A NEMA 23 stepper has to stand on an aluminium slide behind a gear train; you're designing what joins them.

Take heights from the slide's top and distances back from the motor's mounting face. The shaft is 34.9 up and points forward. The motor is 57 square, 80 long and 1.1 kg, with four M4 threads on a 47.14 square and a 38.1 pilot, 1.6 high. The slide is 76 wide and has M4 threads 18 to either side of the shaft, 22.25 and 71.25 back. A gear hub's rear face stands 4 in front of the mounting face.

The gear, centred 19 ahead of the mounting face, puts up to 127 N across the shaft, and 43 N fore or aft at its mesh, 17 up. Backlash, 0.2 as the teeth are cut, depends on this staying rigid. We need 120 a year.

Only 4 mm separates motor and gear hub, so the upright must be thin sheet. S235 steel, 3 thick, leaves 1 mm free. Laser cutting and one bend need no tooling at this volume, and powder coat protects it.

The foot runs back under the motor, 79 long and 57 wide. That leaves 3.4 below the motor, enough for low button heads, so the foot is screwed down before the motor goes on. The foot is held from its first screws on, 22.25 back, and bends most there: at most 43 x 17 + 127 x 41 = 5,900 N mm. Less two 4.5 holes, the section is 48 x 3² / 6 = 72 mm³ and sees 82 MPa, which S235 carries.

It also flexes. The moment averages 4,500 N mm between mounting face and screws, and the full width has 57 x 3³ / 12 = 128 mm⁴, so the motor tilts by 4,500 x 22.25 / (210,000 x 128) = 0.0037 rad. The gear, some 31 ahead of the middle of that bending, moves 0.12 mm. That opens the backlash by at most 2 x 0.12 x tan 21.2° = 0.09, to 0.29: nearly half as much again, though only at full load.

So the bracket alone is not rigid enough. The mesh lies below the shaft and pushes it up, so the motor's rear end dips. Steel shims, about 3.4 in all, must go under that end, between the rear foot screws, 71 back: picked to just touch once the motor is on, and glued. The gear's 127 N then lifts the front of the foot with 127 x 90 / 71 = 161 N, which bends it by 161 x 22.25³ / (3 x 210,000 x 128) = 0.022 mm. The gear moves 0.03 mm, and the backlash opens by only 0.02.

A 38.4 hole centres the pilot. The lower motor holes end only 3 mm from the bend, where bending would pull them oval, so all four are drilled afterwards.

CAD program (CadQuery, mm):

```python
"""Motor bracket. z = 0 is the slide's top; y = 0 is the upright's front, 3 ahead of the motor's mounting face."""

from math import cos, radians, sin
import cadquery as cq

DEPTH = 480
TOP = 30
SLOT_PITCH = 51.5
SLOTS = [DEPTH / 2 + (k - 4.5) * SLOT_PITCH for k in range(10)]
RAIL_H = 26
AXIS_H = 25
AXIS_Z = TOP + AXIS_H
MODULE = 1
TEETH = 35
HELIX = 20
GEAR_R = MODULE * TEETH / cos(radians(HELIX)) / 2
MESH_ANGLE = 105.5  # from the lower gear to the upper one
MOTOR_Z = AXIS_Z + 2 * GEAR_R * sin(radians(MESH_ANGLE))
MOTOR_Y = 219
MOTOR_W = 57
MOTOR_HOLES = 47.14
MOTOR_PILOT = 38.1
BRACKET_T, BRACKET_R, BRACKET_FOOT, BRACKET_CORNER = 3, 3, 79, 4
BRACKET_AXIS = MOTOR_Z - TOP - RAIL_H
SLIDE_Y = SLOTS[5]
BRACKET_SCREWS = [(x, y) for x in (-18, 18) for y in (-24.5, 24.5)]


def bent_angle(foot, height, t, r, width):
    """A sheet that is bent square; its outer corner at the origin."""
    return (
        cq.Workplane("YZ")
        .polyline([(0, 0), (foot, 0), (foot, t), (t, t), (t, height), (0, height)])
        .close()
        .extrude(width / 2, both=True)
        .edges(cq.selectors.NearestToPointSelector((0, t, t)))
        .fillet(r)
        .edges(cq.selectors.NearestToPointSelector((0, 0, 0)))
        .fillet(r + t)
    )


MOTOR_SCREWS = [(a * MOTOR_HOLES / 2, b * MOTOR_HOLES / 2) for a in (-1, 1) for b in (-1, 1)]
BRACKET_H = BRACKET_AXIS + MOTOR_W / 2
BRACKET_Y = MOTOR_Y - BRACKET_T
BRACKET_PILOT = MOTOR_PILOT + 0.3
BRACKET_FOOT_HOLES = [(x, SLIDE_Y + y - BRACKET_Y) for x, y in BRACKET_SCREWS]

result = (
    bent_angle(BRACKET_FOOT, BRACKET_H, BRACKET_T, BRACKET_R, MOTOR_W)
    .edges("(|Y and >Z) or (|Z and >Y)")
    .fillet(BRACKET_CORNER)
    .copyWorkplane(cq.Workplane("XZ", origin=(0, 0, BRACKET_AXIS)))
    .hole(BRACKET_PILOT, BRACKET_T)  # NEMA 23
    .copyWorkplane(cq.Workplane("XZ", origin=(0, 0, BRACKET_AXIS)))
    .pushPoints(MOTOR_SCREWS)
    .hole(4.5, BRACKET_T + 1)
    .copyWorkplane(cq.Workplane("XY", origin=(0, 0, BRACKET_T)))
    .pushPoints(BRACKET_FOOT_HOLES)
    .hole(4.5, BRACKET_T)
)
```
